Four small blocks under a drone's lower plate carry the thumb screws on which the payload carrier hangs. Design that block.

Datum: the plate's underside, on the vertical plane of the block's outward face; x outward, y along the face, z down from the plate. The plate is 1.5 mm thick and has two 3.4 mm holes at x = −5, y = ±5, for M3 screws 8 mm long from above. The thumb screw is M4 × 10, level, with its axis at y = 0, z = 8. It clamps the carrier's 2 mm ear against the outward face. The ear comes up from below with only 0.25 mm of clearance to that face.

At 2 g each thumb screw carries 44 N downward. The carrier is taken off and hung again in the field, many times, in rain and dust. We build 160 blocks a year.

The threads are used often, so the block is metal: 6061-T6, milled from bar and anodised. It measures 10 × 16 × 13 mm.

The M4 thread runs through the full 10 mm. The 13 mm height leaves 3 mm of metal below that thread. Two M3 threads go in from the plate side, 7.5 mm deep for the 6.5 mm of screw that comes through the plate. They pass beside the M4 thread with 5 − 2 − 1.5 = 1.5 mm between them, which is why the block can stay this small.

The load is light. 44 N in the middle of the ear, 1.25 mm outside the face, tips the block about its inner edge and pulls each M3 screw with 44 × 11.25 / 5 / 2 = 50 N.

A 1.5 mm chamfer on the lower outward edge guides the ear past the face.

The part in CadQuery (millimetres):

```python
"""Cradle block."""

import cadquery as cq

PITCH = {2.5: 0.45, 3: 0.5, 4: 0.7}
BLOCK_W, BLOCK_L, BLOCK_H, BLOCK_PITCH, BLOCK_CHAMFER = 10, 16, 10, 10, 1.5
CRADLE_BLOCK_H = 13
HANGER_TAP = 7.5


def tapped(body, plane, points, d, depth):
    """A blind thread, with its tap hole three pitches deeper."""
    return (
        body.copyWorkplane(plane)
        .pushPoints(points)
        .circle(d / 2)
        .cutBlind(depth)
        .copyWorkplane(plane)
        .pushPoints(points)
        .circle((d - PITCH[d]) / 2)
        .cutBlind(depth + 3 * PITCH[d])
    )


height = CRADLE_BLOCK_H

piece = (
    cq.Workplane("XY", origin=(-BLOCK_W, 0, 0))
    .box(BLOCK_W, BLOCK_L, height, centered=(False, True, False))
    .edges(">Z and >X")
    .chamfer(BLOCK_CHAMFER)
    .copyWorkplane(cq.Workplane("YZ", origin=(0, 0, height - BLOCK_H / 2)))
    .circle(4 / 2)
    .cutBlind(-BLOCK_W)
)

result = tapped(
    piece,
    cq.Workplane("XY"),
    [(-BLOCK_W / 2, s * BLOCK_PITCH / 2) for s in (-1, 1)],
    3,
    HANGER_TAP,
)
```
